Design the body that carries a small servo's motor, gears and angle sensor; 100,000 a year. Datum: middle of the plan, z up from the underside.

- Cover below z 5.2, top case above z 26.6; both 40.5 x 20.2. The cover's rim and screw bosses, set in 0.7, rise to z 5.7. Four 2 mm screws pass through on 35.6 x 15.3.
- x −10.1: 17 x 20 motor, front face z 22.9, boss 6.5 x 1.6, a 1.6 hole 5 towards +x. Pinion 4.1 across, z 25.4 to 27.2.
- Above it, a 3.6 bush, z 29.25 to 30.85, inside a turning bell of 7.4 bore.
- x −1.1: 4.8 bush, z 24.0 to 25.8; pin end at z 23.65. A 15.1 wheel at z 26 to 27 meshes with the pinion and enters sideways.
- x 10.1: bearing of 6 bore, z 27.75 to 30.25, 155 N sideways. Below z 24.5, a potentiometer with a 4 x 1 pilot above that face, a 2.8 shaft rising through the bearing, and 1.7 mm screws at y ±6.7 through a plate whose top is at z 20.5.
- Board on the +x side, top face z 9.4; on it a controller, 2.8 thick at y −2, up to z 17.7 and back to x −0.8; lead grommet below the board, 5.8 wide, up to z 5.7.

One moulding has to hold three axes in line, so all the seats belong to one deck. ABS, injection moulded, suits the volume; walls are 1.2 mm with 0.5° of draft.

The upper bush stands right over the motor pinion. I put a 6.3 mm tower over the pinion, with a window on the wheel's side, and it clears the bell by about 0.5 mm all round. A round nest, 0.9 mm deep, centres the wheel until its pin is in.

The bearing sits on a hollow post, through which the sensor's shaft passes. At its 7 mm foot, 155 N x 2.4 mm gives about 12 MPa, which ABS carries.

Below the deck, a closed seat centres the motor's boss and a peg in the can's hole stops it turning. A partition, hollowed to the can, separates motor and board, and ribs locate the board from above. The long screw ways are cored from both ends, which halves the length of each core pin.

The part in CadQuery (millimetres):

```python
"""Middle case."""

import math
import cadquery as cq

CASE_L, CASE_W, CORNER_R = 40.5, 20.2, 0.6
WALL = 1.2
DRAFT = 0.5
Z_LOW_SEAM = 5.2
Z_TOP_SEAM = 26.6
RIM_W = 0.6
RIM_H = 0.5
RIM_PLAY = 0.05
EDGE = 0.2
INSIDE_R = 0.35
X_OUTPUT = 10.1
X_CENTRE = X_OUTPUT - 11.2  # pin of the first and third clusters
X_MOTOR = X_CENTRE - 9.0  # motor, and above it the second cluster
SCREW_PITCH = (35.6, 15.3)
SCREW_CLEAR = 2.2
SCREW_BOSS_R = 2.05
Z_DECK, Z_NEST, NEST_PLAY = Z_TOP_SEAM, 25.7, 0.25  # the first wheel lies in a round nest of the deck
Z_UNDER_DECK, SPIGOT_W, LANE_W = Z_NEST - WALL, 1.0, 16.0
TOWER_D, TOWER_BORE, Z_TOWER_ROOM, Z_TOWER, WINDOW_X = 6.3, 4.55, 28.35, 30.75, 0.9
POST_D = 7.0  # foot of the hollow post that carries the lower bearing
MOTOR_PAD_W, PEG_D, PEG_H, PARTITION_T, PARTITION_FLAT, PARTITION_SWEEP = 9.0, 1.5, 0.9, 1.0, 4.0, 5.0
RIB_T, RIB_W = 1.0, 1.5
PIN_POCKET_D = 2.4
PIN_POCKET_H = 0.35
PIN_BUSH_SEAT = 4.8
PIN_BUSH_L = 1.8
SHAFT_BUSH_SEAT = 3.6
SHAFT_BUSH_L = 1.6
BUSH_PROUD = 0.1
LEAD_IN = 0.1
LEAD_IN_L = 0.2
LIGHT_PRESS = 0.01


class Gear:
    """Involute teeth as the hob leaves them."""

    def __init__(self, module, teeth, shift):
        self.module = module
        self.teeth = teeth
        self.shift = shift

    @property
    def tip_d(self):
        return self.module * (self.teeth + 2 + 2 * self.shift)


WHEEL = Gear(0.3, 49, -0.4)
Z_DECK_BUSH, Z_TOWER_BUSH = Z_NEST + BUSH_PROUD - PIN_BUSH_L, Z_TOWER + BUSH_PROUD - SHAFT_BUSH_L
Z_OUTPUT_WHEEL = 27.75
BEARING_BORE = 6.0
BEARING_W = 2.5
Z_LOWER_BEARING = Z_OUTPUT_WHEEL
LOWER_JOURNAL_D = BEARING_BORE + LIGHT_PRESS
MOTOR_D = 17.0
MOTOR_BOSS_D = 6.5
MOTOR_BOSS_H = 1.6
MOTOR_PLAY = 0.05
MOTOR_HOLE_X = 5.0
Z_MOTOR = 22.9
POT_H = 4.0
POT_PILOT_D = 4.0
POT_PILOT_H = 1.0
POT_SHAFT_HOLE = 3.0
POT_SCREW_Y = 6.7
POT_SCREW_D = 1.7
POT_SCREW_PILOT = 1.3
POT_BOSS_D = 3.4
BOARD_T = 0.8
Z_BOARD = 8.6
BOARD_POST_X = (1.0, 13.0)
CHIP_Y = -2.0
CHIP_W = 2.8
CHIP_H = 8.3
CHIP_ROOM = 0.6
Z_LEAD = 4.2
NECK_W = 5.8
NOTCH_H = 3.0
CORNERS = [(1, 1), (-1, 1), (-1, -1), (1, -1)]
SCREW_PLACES = [(i * SCREW_PITCH[0] / 2, j * SCREW_PITCH[1] / 2) for i, j in CORNERS]


def level(z, x=0.0):
    return cq.Workplane("XY", origin=(x, 0, z))


def outline(z, inset=0.0, radius=CORNER_R):
    """The plan of the case at height z, set in all round."""
    plan = cq.Sketch().rect(CASE_L - 2 * inset, CASE_W - 2 * inset).vertices().fillet(radius)
    return level(z).placeSketch(plan)


def corners(z, radius):
    """A round of that radius about each case screw, run out into its corner."""
    reach = 4.0
    plan = (
        cq.Sketch()
        .rarray(SCREW_PITCH[0] + 2 * (reach - radius), SCREW_PITCH[1] + 2 * (reach - radius), 2, 2)
        .rect(2 * reach, 2 * reach)
        .reset()
        .vertices()
        .fillet(radius)
    )
    return level(z).placeSketch(plan)


def placed(solid, z, places):
    """Copies of a solid at those places of a level."""
    return level(z).pushPoints(places).eachpoint(lambda loc: solid.moved(loc), True)


def taper_pin(tip_d, length):
    """A drafted post, or the hole that a drafted pin leaves, from its root at z = 0 up to its tip."""
    return cq.Solid.makeCone(tip_d / 2 + length * math.tan(math.radians(DRAFT)), tip_d / 2, length)


def middle_case_room():
    """The motor pocket and the board room, with all that opens downward."""
    z_ledge, pocket_r = Z_BOARD + BOARD_T, MOTOR_D / 2 + MOTOR_PLAY
    x_partition = X_MOTOR + pocket_r + PARTITION_T + EDGE
    seat_r, z_seat = (MOTOR_BOSS_D - LIGHT_PRESS) / 2, Z_MOTOR + MOTOR_BOSS_H + EDGE
    depth = Z_UNDER_DECK - z_ledge

    room = outline(Z_LOW_SEAM, WALL).extrude(Z_UNDER_DECK - Z_LOW_SEAM, taper=DRAFT)
    room = room.faces(">Z").edges().fillet(INSIDE_R)
    room = room.cut(corners(Z_UNDER_DECK, SCREW_BOSS_R + EDGE).extrude(Z_LOW_SEAM - Z_UNDER_DECK, taper=DRAFT))

    # partition, hollowed to the motor's can
    edge = [(x_partition, PARTITION_FLAT), (x_partition - PARTITION_SWEEP, CASE_W / 2), (X_MOTOR + 2 * WALL, CASE_W / 2)]
    partition = (
        level(Z_UNDER_DECK)
        .polyline([(x, -y) for x, y in reversed(edge)] + edge)
        .close()
        .extrude(-depth, taper=DRAFT)
        .cut(placed(taper_pin(2 * pocket_r, depth), z_ledge, [(X_MOTOR, 0)]))
    )
    room = room.cut(partition)

    # ribs that the board lies against
    ribs = (
        level(Z_UNDER_DECK)
        .pushPoints([(x, side * (CASE_W / 2 - WALL)) for x in BOARD_POST_X for side in (1, -1)])
        .rect(RIB_T + EDGE, 2 * RIB_W)
        .extrude(-depth, taper=DRAFT)
    )
    room = room.cut(ribs)

    # arch in the partition for the controller
    arch = (
        level(z_ledge)
        .center(x_partition, CHIP_Y)
        .rect(4 * PARTITION_T, CHIP_W + 2 * CHIP_ROOM)
        .extrude(CHIP_H + CHIP_ROOM, taper=DRAFT)
    )
    room = room.union(arch)

    # pad for the motor's face and under the deck bush, with the peg that keeps the can from turning
    pad = (
        level(Z_MOTOR, (X_MOTOR + X_CENTRE) / 2)
        .slot2D(X_CENTRE - X_MOTOR + MOTOR_PAD_W, MOTOR_PAD_W)
        .extrude(Z_UNDER_DECK - Z_MOTOR)
    )
    peg = cq.Solid.makeCone(PEG_D / 2 - LEAD_IN, PEG_D / 2, PEG_H)
    room = room.cut(pad).cut(placed(peg, Z_MOTOR - PEG_H, [(X_MOTOR + MOTOR_HOLE_X, 0)]))

    # closed seat that centres the motor's boss
    room = room.union(level(Z_MOTOR, X_MOTOR).circle(seat_r).extrude(z_seat - Z_MOTOR))
    room = room.union(placed(cq.Solid.makeCone(seat_r + LEAD_IN, seat_r, LEAD_IN_L), Z_MOTOR, [(X_MOTOR, 0)]))

    # pinion room in the tower, and its window for the first wheel
    y_bore = math.sqrt((TOWER_BORE / 2) ** 2 - WINDOW_X**2)
    y_window = math.sqrt(seat_r**2 - WINDOW_X**2)
    pinion_room = (
        level(z_seat, X_MOTOR)
        .moveTo(WINDOW_X, y_bore)
        .threePointArc((-TOWER_BORE / 2, 0), (WINDOW_X, -y_bore))
        .lineTo(WINDOW_X, -y_window)
        .threePointArc((seat_r, 0), (WINDOW_X, y_window))
        .close()
        .extrude(Z_TOWER_ROOM - z_seat, taper=DRAFT)
    )
    room = room.union(pinion_room)

    # potentiometer: two screw bosses, the pilot's seat and the shaft's way
    bosses = (
        level(Z_UNDER_DECK)
        .pushPoints([(X_OUTPUT, side * (POT_SCREW_Y + WALL)) for side in (1, -1)])
        .slot2D(2 * WALL + POT_BOSS_D, POT_BOSS_D, 90)
        .extrude(-POT_H, taper=DRAFT)
    )
    room = room.cut(bosses)
    pot_screws = [(X_OUTPUT, side * POT_SCREW_Y) for side in (1, -1)]
    screw_mouth = cq.Solid.makeCone(POT_SCREW_D / 2, POT_SCREW_PILOT / 2, 2 * EDGE)
    shaft_way = taper_pin(POT_SHAFT_HOLE, Z_LOWER_BEARING + BEARING_W - EDGE - Z_UNDER_DECK)
    room = (
        room.union(placed(taper_pin(POT_SCREW_PILOT, POT_H + 0.6), Z_UNDER_DECK - POT_H, pot_screws))
        .union(placed(screw_mouth, Z_UNDER_DECK - POT_H, pot_screws))
        .union(placed(taper_pin(POT_PILOT_D + 2 * MOTOR_PLAY, POT_PILOT_H + LEAD_IN), Z_UNDER_DECK, [(X_OUTPUT, 0)]))
        .union(placed(shaft_way, Z_UNDER_DECK, [(X_OUTPUT, 0)]))
    )

    # screw ways, the step for the cover's rim, and the grommet's notch
    notch = level(Z_LOW_SEAM, CASE_L / 2).rect(2 * WALL, NECK_W).extrude(Z_LEAD + NOTCH_H / 2 - Z_LOW_SEAM)
    return (
        room.union(placed(taper_pin(SCREW_CLEAR, (Z_TOP_SEAM - Z_LOW_SEAM) / 2), Z_LOW_SEAM, SCREW_PLACES))
        .union(outline(Z_LOW_SEAM, RIM_W).extrude(RIM_H))
        .union(notch)
    )


z_post = Z_LOWER_BEARING + BEARING_W - EDGE
case = outline(Z_LOW_SEAM).extrude(Z_TOP_SEAM - Z_LOW_SEAM, taper=DRAFT)

# spigot for the top case and foot of the bearing's post; the first wheel slides in along a lane between them
spigot = (
    outline(Z_DECK, WALL + RIM_PLAY)
    .extrude(RIM_H)
    .cut(outline(Z_DECK, WALL + RIM_PLAY + SPIGOT_W).extrude(RIM_H))
    .cut(corners(Z_DECK, SCREW_BOSS_R + RIM_PLAY).extrude(RIM_H))
    .union(placed(taper_pin(POST_D, Z_LOWER_BEARING - Z_DECK), Z_DECK, [(X_OUTPUT, 0)]))
    .cut(level(Z_DECK, X_CENTRE).rect(LANE_W, CASE_W).extrude(Z_LOWER_BEARING - Z_DECK))
)
case = case.union(spigot)
case = case.union(level(Z_DECK, X_OUTPUT).circle(LOWER_JOURNAL_D / 2).extrude(z_post - Z_DECK))
case = case.faces(">Z").edges().chamfer(EDGE)

# nest that centres the first wheel under its pin, and the tower over the motor pinion
case = case.cut(level(Z_DECK, X_CENTRE).circle(WHEEL.tip_d / 2 + NEST_PLAY).extrude(Z_NEST - Z_DECK))
case = case.union(placed(taper_pin(TOWER_D, Z_TOWER - Z_NEST), Z_NEST, [(X_MOTOR, 0)]))
case = case.faces(">Z").edges().chamfer(EDGE)

# bush seats, and the pocket for the centre pin's end
for x, z_mouth, z_floor, seat in (
    (X_CENTRE, Z_NEST, Z_DECK_BUSH, PIN_BUSH_SEAT),
    (X_MOTOR, Z_TOWER, Z_TOWER_BUSH, SHAFT_BUSH_SEAT),
):
    lead_in = cq.Solid.makeCone(seat / 2, seat / 2 + LEAD_IN, LEAD_IN_L)
    case = case.cut(level(z_floor, x).circle(seat / 2).extrude(z_mouth - z_floor))
    case = case.cut(placed(lead_in, z_mouth - LEAD_IN_L, [(x, 0)]))
case = case.cut(level(Z_DECK_BUSH, X_CENTRE).circle(PIN_POCKET_D / 2).extrude(-PIN_POCKET_H))

# each screw way is cored from both ends
upper_way = taper_pin(SCREW_CLEAR, (Z_TOP_SEAM - Z_LOW_SEAM) / 2).mirror("XY")
case = case.cut(placed(upper_way, Z_TOP_SEAM, SCREW_PLACES))
case = case.cut(middle_case_room())

result = case
```
